The last wheel of a turn counter drives the sleeve that carries an actuator's limit cams. It makes 296° in a valve stroke of about 132 s, then the same back.

All heights are from the sleeve's foot. The sleeve is brass, with a knurled seat of 11.1 mm diameter up to 3.5 mm. Above that it narrows to 9.8 mm at 4.5 mm, and the wheel is pushed on from this end. It must never slip, or the valve would stop in the wrong place.

An acetal pinion drives the wheel: 17 teeth, module 0.6, axis 31.5 mm away, teeth from −2 to +4.6 mm. The reduction is 88/17. Another steel pinion ends at height 0 right under the wheel, and the hub of the first cam begins at 4.7 mm.

Torque is slight, just enough to lift two switch levers. The actuator is sealed, and the counter runs without oil. Plan for 2,000 a year.

An 88-tooth wheel of module 0.6 gives the reduction and fits the 31.5 mm centres. It is 3 mm thick, within the driving pinion's length.

PA6 is tough enough to be pressed over a knurl, and it runs dry against acetal better than acetal would against itself. Injection moulding makes the teeth, hub and bore in one straight pull.

The grip on the sleeve decides whether the valve stops in the right place. The bore is 11 mm for a seat of 11.1 mm, which stretches it by 0.1 / 11 = 0.9%, and the knurl's ridges bite into the plastic. A hub 17 mm across puts 3 mm of material round the bore to hold that stretch. It stands 4.5 mm high, which leaves 0.2 mm below the first cam's hub.

The underside is flat and level with the sleeve's foot, so it doesn't press into the steel pinion right below. The teeth are thinned by 0.12 mm each for backlash.

The model, in CadQuery:

```python
"""Cam wheel."""

from math import acos, cos, degrees, pi, radians, sin, tan
import cadquery as cq

DRAFT = 1.1
COUNT_M = 0.6
COUNT_WHEEL = 88
COUNT_T = 3
COUNT_LASH = 0.12
SLEEVE_D = 10


def polar(r, angle):
    return r * cos(radians(angle)), r * sin(radians(angle))


def boss(d, height):
    """Drafted round boss, d across at its tip."""
    return cq.Workplane(obj=cq.Solid.makeCone(d / 2 + height * tan(radians(DRAFT)), d / 2, height))


def toothed(module, teeth, backlash):
    """Outline of a 20 degree involute gear, a tooth on +X."""
    pitch, step = module * teeth / 2, 360 / teeth
    base, root, tip = pitch * cos(radians(20)), pitch - 1.25 * module, pitch + module

    def involute(r):
        return tan(acos(base / r)) - acos(base / r)

    def flank(r, side, turn=0):
        return polar(r, turn + side * degrees((pi * module / 2 - backlash) / (2 * pitch) + involute(pitch) - involute(r)))

    radii = [root + (tip - root) * share for share in (0, 0.15, 0.5, 1)]
    outline = cq.Workplane("XY").moveTo(*flank(root, -1))
    for k in range(teeth):
        turn = k * step
        outline = (
            outline
            .spline([flank(r, -1, turn) for r in radii[1:]], includeCurrent=True)
            .threePointArc(polar(tip, turn), flank(tip, 1, turn))
            .spline([flank(r, 1, turn) for r in radii[-2::-1]], includeCurrent=True)
            .threePointArc(polar(root, turn + step / 2), flank(root, -1, turn + step))
        )
    return outline.close()


CAM_WHEEL_HUB = 4.5

wheel = (
    toothed(COUNT_M, COUNT_WHEEL, COUNT_LASH)
    .extrude(COUNT_T)
    .union(boss(SLEEVE_D + 7, CAM_WHEEL_HUB))
    .faces(">Z")
    .workplane(origin=(0, 0, 0))
    .hole(SLEEVE_D + 1)
)

result = wheel
```
